We need 3,600 tool grips a year, twelve to a carousel. Each holds one 3 kg HSK-F63 holder, which is pushed in and pulled out sideways. That may take 150 N at most, yet the holder must stay in against 11 N outward.

Datum: the tool's axis, at the middle of the holder's groove.
- Holder: flange 63 diameter; 60 degree groove, 72.3 over 7 mm rollers, with a slot 3.75 wide at its bottom, down to 55 diameter. No drive slots.
- Carousel disc: seating face 6 mm below the datum. It ends 33 mm from the tool's axis, and a 4 mm step rises 63 mm from it.
- Two M6 brass bushes stand on the disc, 52 mm back and 29 mm apart. They are 10 diameter and 14 high, with two grooves round them. Under each, a 7.98 spigot reaches 2.5 mm into the disc and locates the grip.
- The spindle's nose comes down to 18 mm above the datum. Neighbours sit at 30 degrees round the disc's axis, 168 mm back.

Coolant mist and dust are normal. Duty is up to 200 changes a day over the twelve.

Acetal is springy and slides well on steel, so one moulding can be jaw, spring and bracket. At 3,600 a year a mould pays.

The seat follows the 31.5 mm flange radius at the back. The arms then curl in to a 29.5 radius, for 230 degrees of wrap in all. Each arm opens 3.3 mm to pass the flange and stays sprung about 0.7 mm, which draws the holder home. Flared tips lead it in. Push force and creep still need testing.

A 60 degree ridge carries the weight on the groove's flank. Its crest is 3.4 wide, so it clears the 3.75 slot.

The mould parts through the ridge's middle, and the body is cored from below with 1.7 mm ribs and 1 degree of draft, so it needs no slides. The bushes are moulded in. The arms are 18 high; the body is cut away below to sit on the disc. Two spare holes lie ahead of the bushes.

CAD program (build123d, mm):

```python
"""Fork. Origin on the tool's axis, in the middle of the ridge, where the mould parts."""

from math import radians, sin, tan
from build123d import *

UP = (Align.CENTER, Align.CENTER, Align.MIN)
DOWN = (Align.CENTER, Align.CENTER, Align.MAX)
STEP_D = 210
SOCKET_D = 8
TOOL_CIRCLE, HOLDER_FLANGE, GROOVE_FLANK, OVER_ROLLERS, ROLLER = 336, 63, 30, 72.3, 7
GROOVE_APEX = (OVER_ROLLERS - ROLLER - ROLLER / sin(radians(GROOVE_FLANK))) / 2
RIDGE_DEEP, RIDGE_CREST, RIDGE_PLAY = 3.5, 3.4, 0.1  # the ridge carries on its flank and clears the slot; the wall grips the flange
SEAT_ARCS = ((HOLDER_FLANGE / 2, 60), (29.5, 50), (29.5, 5), (-2.5, 110))  # radius, angle of seat, arm, jaw and lead-in: 230 degrees of wrap
FORK_BACK = (TOOL_CIRCLE - STEP_D) / 2 - 0.3  # clear of the disc's step
FORK_BACK_W, FORK_W, FORK_WIDEST, FORK_CORNER = 49, 68.5, 6.5, 4
FORK_H, FORK_SEAT, FORK_STEP = 18, 6, 28  # arm height; ridge's middle above the disc; tool axis to the step underneath
NECK_OUT, NECK_IN, TIP_OUT, TIP_IN, TIP_R = (30.7, 13.5), (28.3, 13.5), (32.2, 20), (30, 20), 0.9
FORK_SKIN, FORK_RIB, RIDGE_CORE, DRAFT, CORE_R = 2.2, 1.7, 1.5, 1, 1  # cored from below
BUSH_PITCH, BUSH_BACK, BUSH_RECESS, BUSH_RECESS_DEEP = 29, 52, 12.5, 3
SPARE_PITCH, SPARE_BACK, SPARE_HOLE, SPARE_RECESS, SPARE_RECESS_DEEP = 38, 40.5, 5.2, 9, 6.5
BOSS_D, SPARE_RELIEF = 15, 10
PANEL_W, PANEL_BACK, PANEL_DEEP = 20, 44.5, 1.5
BUSH_D, BUSH_L = 10, 14
BUSH_WAIST, BUSH_GROOVE_W, BUSH_GROOVES = 8, 2.5, (2, 7)  # moulded in: the fork fills both grooves
BUSH_SPIGOT, BUSH_SPIGOT_H, BUSH_LEAD = SOCKET_D - 0.02, 2.5, 0.3


def row(pitch, count=2):
    return [pitch * (k - (count - 1) / 2) for k in range(count)]


def at(points, z, flip=False):
    """Places on the plane z, looking up, or down if flipped."""
    return [Pos(x, y, z) * Rot(180 * flip, 0, 0) for x, y in points]


BUSH_HOLES = [(x, -BUSH_BACK) for x in row(BUSH_PITCH)]
SPARE_HOLES = [(x, -SPARE_BACK) for x in row(SPARE_PITCH)]


def seat_arcs():
    """Centre, radius, start angle and sweep of the tangent arcs of the right arm's wall."""
    centre, start, last = Vector(), -90, HOLDER_FLANGE / 2
    for radius, angle in SEAT_ARCS:
        centre += Vector(last - radius, 0).rotate(Axis.Z, start)
        yield centre, radius, start, angle
        start, last = start + angle, radius


def fork_outline():
    *arcs, _ = seat_arcs()
    with BuildSketch() as outline:
        with BuildLine():
            seat = [CenterArc(*arc) for arc in arcs][-1]
            TangentArc(seat @ 1, NECK_IN, tangent=seat % 1)
            side = Polyline((0, -FORK_BACK), (FORK_BACK_W / 2, -FORK_BACK), (FORK_W / 2, -FORK_WIDEST))
            TangentArc(side @ 1, NECK_OUT, tangent=side % 1)
            Polyline(NECK_OUT, TIP_OUT, TIP_IN, NECK_IN)
            mirror(about=Plane.YZ)
        make_face()
        fillet(outline.vertices().group_by(Axis.Y)[-1], TIP_R)
        fillet(outline.vertices().group_by(Axis.Y)[0].filter_by(lambda v: abs(v.X) > 1), FORK_CORNER)
    return outline.sketch


def fork_ridge():
    """The 60 degree ridge that lies in the holder's groove; it is cored from below along the arms, and curves out into each tip."""
    slope, apex, root = tan(radians(GROOVE_FLANK)), GROOVE_APEX - HOLDER_FLANGE / 2, 0.5
    half = [(-RIDGE_DEEP, RIDGE_CREST / 2), (apex + (RIDGE_CREST / 2 + RIDGE_PLAY) / slope, RIDGE_CREST / 2),
            (root, (root - apex) * slope - RIDGE_PLAY)]
    solid = [(out, -z) for out, z in half] + half[::-1]
    cored = [*solid[:2], (-RIDGE_CORE, (RIDGE_CORE + apex) * slope + RIDGE_PLAY), (0.1 - RIDGE_CORE, 0), (root, 0), *solid[3:]]
    with BuildPart() as ridge:
        for (centre, radius, start, angle), section in zip(seat_arcs(), (solid, cored, solid, solid)):
            with BuildSketch(Pos(centre) * Rot(0, 0, start) * Rot(90, 0, 0)):
                Polygon([(radius + out, z) for out, z in section], align=None)
            revolve(axis=Axis(centre, (0, 0, radius)), revolution_arc=angle)
        mirror(about=Plane.YZ)
    return ridge.part


def bush_blank():
    """The screw clamps its shoulder, z = 0, to the disc; the collar between the grooves is knurled."""
    with BuildPart() as blank:
        Cylinder(BUSH_D / 2, BUSH_L, align=UP)
        Cylinder(BUSH_SPIGOT / 2, BUSH_SPIGOT_H, align=DOWN)
        chamfer(blank.edges().sort_by(Axis.Z)[0], BUSH_LEAD)
        with BuildSketch(*[Plane.XY.offset(z) for z in BUSH_GROOVES]):
            Circle(BUSH_D)
            Circle(BUSH_WAIST / 2, mode=Mode.SUBTRACT)
        extrude(amount=BUSH_GROOVE_W, mode=Mode.SUBTRACT)
    return blank.part


top = FORK_H / 2
with BuildPart() as fork:
    extrude(fork_outline(), amount=top)
    draft(fork.faces().filter_by(Plane.XY, reverse=True), Plane.XY, DRAFT)
    mirror(about=Plane.XY)
    with Locations((0, -FORK_STEP, -FORK_SEAT)):  # the body lies on the disc
        Box(FORK_W, FORK_BACK, top, align=(Align.CENTER, Align.MAX, Align.MAX), mode=Mode.SUBTRACT)
    add(fork_ridge())
    with BuildSketch(Plane.XY.offset(top)):
        with Locations((0, -PANEL_BACK)):
            Rectangle(PANEL_W, PANEL_W, align=(Align.CENTER, Align.MIN))
    extrude(amount=-PANEL_DEEP, mode=Mode.SUBTRACT)
    with BuildSketch(Plane.XY.offset(-top)) as core:
        side = [(FORK_BACK_W / 2 - FORK_RIB, FORK_RIB - FORK_BACK), (FORK_W / 2 - FORK_RIB, -FORK_WIDEST)]
        Polygon(side + [(-x, y) for x, y in side[::-1]], align=None)
        Circle(HOLDER_FLANGE / 2 + FORK_RIB, mode=Mode.SUBTRACT)
        with Locations(BUSH_HOLES + SPARE_HOLES):
            Circle(BOSS_D / 2, mode=Mode.SUBTRACT)
        Rectangle(FORK_RIB, 2 * FORK_BACK, mode=Mode.SUBTRACT)
        fillet(core.vertices(), CORE_R)
    extrude(amount=FORK_H - PANEL_DEEP - FORK_SKIN, taper=DRAFT, mode=Mode.SUBTRACT)
    with Locations(at(BUSH_HOLES, -FORK_SEAT)):
        add(bush_blank(), mode=Mode.SUBTRACT)
    with Locations(SPARE_HOLES):
        Hole(SPARE_HOLE / 2)
    for holes, z, d, depth in ((BUSH_HOLES, top, BUSH_RECESS, -BUSH_RECESS_DEEP), (SPARE_HOLES, top, SPARE_RECESS, -SPARE_RECESS_DEEP),
                               (SPARE_HOLES, -FORK_SEAT, SPARE_RELIEF, FORK_SEAT)):
        with BuildSketch(Plane.XY.offset(z)):
            with Locations(holes):
                Circle(d / 2)
        extrude(amount=depth, taper=DRAFT, mode=Mode.SUBTRACT)

result = fork.part
```
